Two flat speed controllers, about 0.35 kg each, must be mounted back to back on a round drone arm, one on each side. Please design what holds them.

The arm is a 50 mm tube. Datum: the motor's axis on the arm's axis; x outward, y to the side, z up. You may use x = -190 to -35; the motor base begins beyond that. Each controller's seat is a plane at y = ±30. Its four M3 screws stand at x = -170 and -51, z = ±21. Wires pass from the tube into each controller through openings in the tube's sides, x = -150 to -91 and z = ±15, which must stay free.

The part sits in the wash of the rotor above and is hosed daily, so water must not collect in it. Yearly need: 120,000.

Everything here is constant along the arm except holes, which points to an extrusion: 6063-T6, sawn to 145 mm and anodised. The outline is 60 x 58 mm with a 50.2 mm bore, leaving 0.1 mm all round for adhesive and bonding over the full length.

A solid block would carry useless metal in its corners. Four voids remove it. They leave 3 mm behind the controller seats, enough for the M3 threads, and 2 mm at top and bottom. The voids start at z = ±17, so the wire openings, which reach ±15, never break into them.

The voids are open at both ends and drain there. Eight slots in the top face let the rotor's wash into the upper pair.

The bore, openings, slots and threads are machined after sawing. Both ends of the bore have a 0.5 mm chamfer, so the bracket slides onto the tube without scraping off the adhesive.

CAD program (CadQuery, mm):

```python
"""Controller bracket."""

import cadquery as cq

SIDES = (1, -1)
LEAD_IN = 0.5  # at the mouths of bores
TUBE_D = 50
SLIP = 0.2
BRACKET_X, BRACKET_W, BRACKET_H = (-185, -40), 30, 29
ESC_SCREWS = [(x, side * 21) for x in (-170, -51) for side in SIDES]
WINDOW_X = (-150, -91)
WINDOW_H = 15

LENGTH = BRACKET_X[1] - BRACKET_X[0]
SECTION = cq.Workplane("YZ", origin=(BRACKET_X[0], 0, 0))


def corner_voids():
    """The vented corner voids stay a wall's width clear of the windows, and drain at their ends."""
    floor = WINDOW_H + 2
    knee = (17.5, 21.5)
    void = (
        SECTION.polyline([(21.5, floor), (27, floor), (27, 27), (9, 27), knee])
        .close()
        .extrude(LENGTH)
    )
    void = void.edges("|X").filter(lambda e: abs(e.Center().y - knee[0]) > 0.1).fillet(1)
    middle = (sum(BRACKET_X) / 2, *knee)
    void = void.edges(cq.selectors.NearestToPointSelector(middle)).fillet(10)
    return void.mirror("XZ", union=True).mirror("XY", union=True)


BRACKET_VENTS = [(x, side * 19) for x in (-112, -100, -88, -76) for side in SIDES]

bracket = SECTION.rect(2 * BRACKET_W, 2 * BRACKET_H).extrude(LENGTH).edges("|X").fillet(3)
bracket = bracket.cut(SECTION.circle((TUBE_D + SLIP) / 2).extrude(LENGTH))
bracket = bracket.edges(cq.selectors.RadiusNthSelector(-1)).chamfer(LEAD_IN)
bracket = bracket.cut(corner_voids())

windows = (
    cq.Workplane("XY", origin=(sum(WINDOW_X) / 2, 0, 0))
    .box(WINDOW_X[1] - WINDOW_X[0], 80, 2 * WINDOW_H)
    .edges("|Y")
    .fillet(5)
)
bracket = bracket.cut(windows)

vents = (
    cq.Workplane("XY", origin=(0, 0, BRACKET_H))
    .pushPoints(BRACKET_VENTS)
    .slot2D(10, 5, 90)
    .extrude(-2.5)
)
bracket = bracket.cut(vents)

for side in SIDES:
    screws = (
        cq.Workplane("XZ", origin=(0, side * BRACKET_W, 0))
        .pushPoints(ESC_SCREWS)
        .circle(3 / 2)
        .extrude(side * 4)
    )
    bracket = bracket.cut(screws)

result = bracket
```
